Six M6 bolts hold a steel blade to the front of an aluminium box beam on a screeding robot. Tightened, they would pull the beam's walls together. Design what stops that.

From the beam's rear face: the rear wall ends at 3.175, the front wall begins at 47.625, and the beam is 50.8 deep overall. The front wall has 6.6 mm holes. Those in the rear wall can be opened up to get your part in, but the 12 mm washer there must still land on the wall. Each bolt is tightened to about 6 kN.

The beam is closed in before the blade goes on, so nothing can be fitted from inside. Wet concrete splashes the outside. Blades are changed on site. 1,200 a year.

The part must carry 6 kN in compression and enter from the rear. A plain length of tube does it: 9.525 outside, 6.725 bore, slipped in through an opened rear hole until it meets the front wall.

It is 47.625 long, so its other end lies flush with the beam's rear face. The washer then presses on sleeve and wall together. Its 12 mm diameter laps the sleeve by about 1.2 all round, enough to reach the wall.

The ring's area is 35.7 mm², so 6 kN gives 168 MPa, below the 276 MPa yield of 6061-T6. The bolts should not be tightened much harder than that. Using the beam's own metal avoids one more corroding pair inside a damp tube.

At 1,200 a year, sawing stock tube to length is all the work it needs.

CAD program (build123d, mm):

```python
"""Beam sleeve."""

import math
from build123d import *

BEAM = (50.8, 88.9, 3.175)
BEAM_SLEEVE = (6.725, 9.525)  # keeps the bolts from crushing the tube


def outline(*corners):
    """A sketch through corners (u, v) or (u, v, radius)."""
    spots, runs = [Vector(*c[:2]) for c in corners], []
    for k, (p, corner) in enumerate(zip(spots, corners)):
        a, b = (spots[k - 1] - p).normalized(), (spots[(k + 1) % len(spots)] - p).normalized()
        r, half = corner[2] if len(corner) > 2 else 0, math.radians(a.get_angle(b)) / 2
        runs.append([p + a * (r / math.tan(half)), p + (a + b).normalized() * (r / math.sin(half) - r), p + b * (r / math.tan(half))] if r else [p])
    arcs = [Edge.make_three_point_arc(*run) for run in runs if len(run) == 3]
    lines = [Edge.make_line(a[-1], b[0]) for a, b in zip(runs, runs[1:] + runs[:1]) if (a[-1] - b[0]).length > 1e-6]
    return Face(Wire(arcs + lines))


def turned(*profile, place=Location(), mode=Mode.ADD):
    """Revolves corners (diameter, z) or (diameter, z, radius) about the Z of a place."""
    section = outline(*[(c[0] / 2, *c[1:]) for c in profile])
    revolve(place * (Plane.XZ * section), Axis.Z.located(place), mode=mode)


def make_sleeve(bore, d, length):
    with BuildPart() as part:
        turned((bore, 0), (d, 0), (d, length), (bore, length))
    return part.part


result = make_sleeve(*BEAM_SLEEVE, BEAM[0] - BEAM[2])
```
